At the bottom of a forklift's mast, a piece must join two upright channels, 34 mm wide and 336 mm apart over their outer faces, to the back plate behind them and take the thrust of the lift cylinder, at most 15.3 kN. Measured from the back plate's front face and the channels' lower ends, the cylinder is 60 mm in diameter with its axis 35 mm ahead and an M12 thread in its base; the carriage's two cheeks, 109 to 129 mm either side of the middle and flat underneath from 25 to 130 mm ahead, come to rest at the channels' lower ends; and a 16 mm chain stud comes down 86 mm ahead to 1 mm below that level, while its nuts, 14 mm in radius, stay 12 mm above it. A scanner bracket also hangs here by M6 screws from the front, 9 and 81 mm left of the middle and 10 mm down; 100 sets are built a year.

The cylinder stands in the middle of a 268 mm gap, so this is first a short beam. I make it from 20 mm S355 plate, laser-cut and welded to the channels' ends and the back plate.

If the ends carried everything, the section through the cylinder's hole would see 15,300 × 268 / 4 over 56.5 × 20² / 6, or 272 MPa. That is below yield, and the weld along the back relieves it further.

The plate reaches only 70 mm forward, although the stud's axis is at 86. This leaves 8 mm beside the stud's end, which dips below the plate's top, and even the wider nuts could come down past the edge. Behind that edge there is still a broad landing for the carriage's cheeks.

A 13.5 mm hole passes the cylinder's M12 screw from below. Two M6 threads in the front edge, at half thickness, hold the scanner bracket.

The part in OpenSCAD (millimetres):

```openscad
/*
Mast foot; y = -80 is the back plate's front face, and z = 20 the channels' lower ends.

MAST_FOOT and the heights of the bracket's screws count from the floor.
*/

$fn = 96;

PITCH_M6 = 1.0;
CLEAR_M12 = 13.5;
EDGE_BREAK = 0.3;  // chamfer on the cut edges of both faces
LOW_BRACKET_SCREWS = [[-81, 85], [-9, 85]];
MAST_HALF = 168;
MAST_BACK = -80;
MAST_FOOT = 95;
TIE_T = 20;
FOOT_FRONT = -10;
FOOT_R = 5;
RAM_Y = -45;
eps = 0.01;

// The foot's profile, rounded at the front and drawn in by inset.
module outline(inset = 0) {
    hull() {
        translate([-MAST_HALF + inset, MAST_BACK + inset])
            square([2 * (MAST_HALF - inset), 1]);
        for (side = [-1, 1])
            translate([side * (MAST_HALF - FOOT_R), FOOT_FRONT - FOOT_R])
                circle(r = FOOT_R - inset);
    }
}

// A plate with chamfers on the edges of both faces.
module plate() {
    hull() {
        linear_extrude(TIE_T)
            outline(EDGE_BREAK);
        translate([0, 0, EDGE_BREAK])
            linear_extrude(TIE_T - 2 * EDGE_BREAK)
                outline();
    }
}

// A hole that goes depth into the work, along z.
module drill(d, depth) {
    translate([0, 0, -eps])
        cylinder(d = d, h = depth + eps);
}

// Blind thread, with the core hole three pitches deeper.
module tap(d, pitch, depth) {
    drill(d, depth);
    drill(d - pitch, depth + 3 * pitch);
}

difference() {
    plate();

    translate([0, RAM_Y, -eps])
        cylinder(d = CLEAR_M12, h = TIE_T + 2 * eps);

    for (screw = LOW_BRACKET_SCREWS)
        translate([screw[0], FOOT_FRONT, screw[1] - MAST_FOOT + TIE_T])
            rotate([90, 0, 0])
                tap(6, PITCH_M6, 12);
}
```
